Under each motor of a drone, two clamps grip the arm. This piece ties their undersides together and takes the heads of their screws.

Datum: the motor axis, on the clamps' underside; X along the arm. The clamps are centred at x = ±22.5, each 8.5 mm along the arm and 37 mm wide. Four M3 x 30 screws rise at (±22.5, ±15), with heads 5.5 mm across and 3 mm high. Each is tightened to about 1,000 N. Above the piece, a screw crosses 19.5 mm of clamp and gap before its thread starts, and it needs at least 6 mm of thread.

Heads included, stay within 8 mm below the clamps and 50 mm of width. Every gram at the tip counts. The shop has no glass or carbon laminate. 3,000 a year are needed.

Every gram counts, so the piece is phenolic laminate, which has about half the density of aluminium. It is 3 mm thick, and with its screw heads takes 6 mm of the 8 mm allowed. The screws keep 30 - 3 - 19.5 = 7.5 mm of thread.

Under each head the bearing face may be only 5.07 mm across, so the ring of contact, less the 3.4 mm hole, can be as small as 11.1 mm². At 1,000 N that is 90 MPa, pressed flat through the sheet. It is the highest stress on the piece, so the first ones should be checked for sinking heads.

The outline covers both clamps exactly, 53.5 mm long and 37 mm wide at the ends, and swells to 44 mm in the middle. A 20 mm opening at the centre takes out about 1.3 g where no screw bears. All cuts go straight through, so the piece is drilled and routed in one setting.

CAD program (CadQuery, mm):

```python
"""Lower plate. Z = 0 is its underside, where the screw heads bear; the clamps rest on its upper face, Z = 3."""

import cadquery as cq

M3_CLEAR = 3.4
TIP_T = 3
TIP_W = 37
CLAMP_T = 8.5
CLAMP_X = 22.5
CLAMP_SCREW_Y = 15
TIP_HALF = CLAMP_X + CLAMP_T / 2
TIP_CORNER = 1
BULGE_R, BULGE_BLEND = 22, 10
LOWER_OPENING = 20


def four_corners(x, y):
    return [(x, y), (-x, y), (-x, -y), (x, -y)]


CLAMP_SCREWS = four_corners(CLAMP_X, CLAMP_SCREW_Y)

# A strip along both clamps that swells about the motor axis
plate = (
    cq.Workplane("XY")
    .box(2 * TIP_HALF, TIP_W, TIP_T, centered=(True, True, False))
    .edges("|Z")
    .fillet(TIP_CORNER)
    .union(cq.Workplane("XY").circle(BULGE_R).extrude(TIP_T))
    .edges("|Z")
    .filter(lambda e: abs(e.Center().x) < BULGE_R)
    .fillet(BULGE_BLEND)
)

plate = (
    plate.faces(">Z")
    .workplane(origin=(0, 0, TIP_T))
    .hole(LOWER_OPENING)
    .pushPoints(CLAMP_SCREWS)
    .hole(M3_CLEAR)
)

result = plate
```
